- Guides a clamp's tray over 60 mm of stroke; two per clamp, 40 a year.
- Datum: the rod's front end face, which stands on the floor of a 20 H7 seat 6 deep.
- An M8 class 12.9 screw pulls it home there, reaches 15.5 into the rod and is tightened to 35 N·m.
- Bearing: a fixed PTFE-lined bush, 20 bore and 30 long. It covers 9 to 39 from the datum with the tray in, and 69 to 99 with it out.
- At the far end, a stop with an M10 stud 16 long must stay at least 5 behind the bush.
- Someone must be able to hold the rod against turning while either screw is tightened.
- Load: 88 N·m of bending.
- Dry air, light oil.

The lined bush wants a hard, smooth partner, so the rod is hardened shaft steel, ground to 20 f7. Bending is mild: at the section with the M8 hole, 88,000 / 760 mm³ gives 116 MPa.

The length follows from the bush. Fully out, it ends 99 from the front face. After 1 mm of clearance come two spanner flats, 17 across and 8 long, which makes 108. In use, the flats therefore never run into the lining, and the stop stays 9 behind the bush.

Both ends are faced square and drilled 24 deep. The front has M8 and the rear M10, each threaded for 19, which leaves room beyond the screws' tips. The front face matters most, since the screw holds the rod square by it. A 1 mm chamfer leads the front end into its seat. The rear end goes through the bush first, though, and a chamfer on its tip alone wouldn't spare the lining: at full diameter, the edges of the flats and their steps 100 from the front face would scrape it. The last 8 is therefore turned down to 19, which keeps these edges 0.5 inside the bore, and they are deburred. Chamfers of 0.5 lead in both the tip and the full diameter, which ends 99.5 from the front face and so still fills the bush when fully out.

The model, in build123d:

```python
"""Guide rod. The M8 end, on z = 0, stands in the socket; the M10 end has the flats and takes the stop screw."""

from build123d import *

LOW = (Align.CENTER, Align.CENTER, Align.MIN)
HIGH = (Align.CENTER, Align.CENTER, Align.MAX)
LEAD_IN = 0.5
M8 = 8
M10 = 10
M8_CORE = 6.8
M10_CORE = 8.5
GUIDE_D, GUIDE_PLAY, GUIDE_LENGTH = 20, 0.04, 108  # f7, at its low end
GUIDE_THREAD, GUIDE_DRILL = 19, 24  # in both ends
GUIDE_FLATS, GUIDE_FLAT_LENGTH = 17, 8  # for a spanner; they pass through the bush at assembly and stay behind it in use

radius = (GUIDE_D - GUIDE_PLAY) / 2
with BuildPart() as rod:
    Cylinder(radius, GUIDE_LENGTH, align=LOW)
    chamfer(rod.edges().filter_by(GeomType.CIRCLE), 2 * LEAD_IN)
    with BuildSketch(Plane.XZ):  # turns the flats' end down, so that their edges clear the bush's lining; the shoulder is a lead-in
        end, shoulder = radius - LEAD_IN, GUIDE_LENGTH - GUIDE_FLAT_LENGTH
        Polygon((end, shoulder), (GUIDE_D, shoulder + end - GUIDE_D), (GUIDE_D, GUIDE_LENGTH), (end, GUIDE_LENGTH), align=None)
    revolve(axis=Axis.Z, mode=Mode.SUBTRACT)
    with Locations(Location((0, 0, 0), (180, 0, 0))):
        CounterBoreHole(M8_CORE / 2, M8 / 2, GUIDE_THREAD, GUIDE_DRILL)
    with Locations((0, 0, GUIDE_LENGTH)):
        CounterBoreHole(M10_CORE / 2, M10 / 2, GUIDE_THREAD, GUIDE_DRILL)
        with GridLocations(GUIDE_FLATS + GUIDE_D, 0, 2, 1):
            Box(GUIDE_D, GUIDE_D, GUIDE_FLAT_LENGTH, align=HIGH, mode=Mode.SUBTRACT)

result = rod.part
```
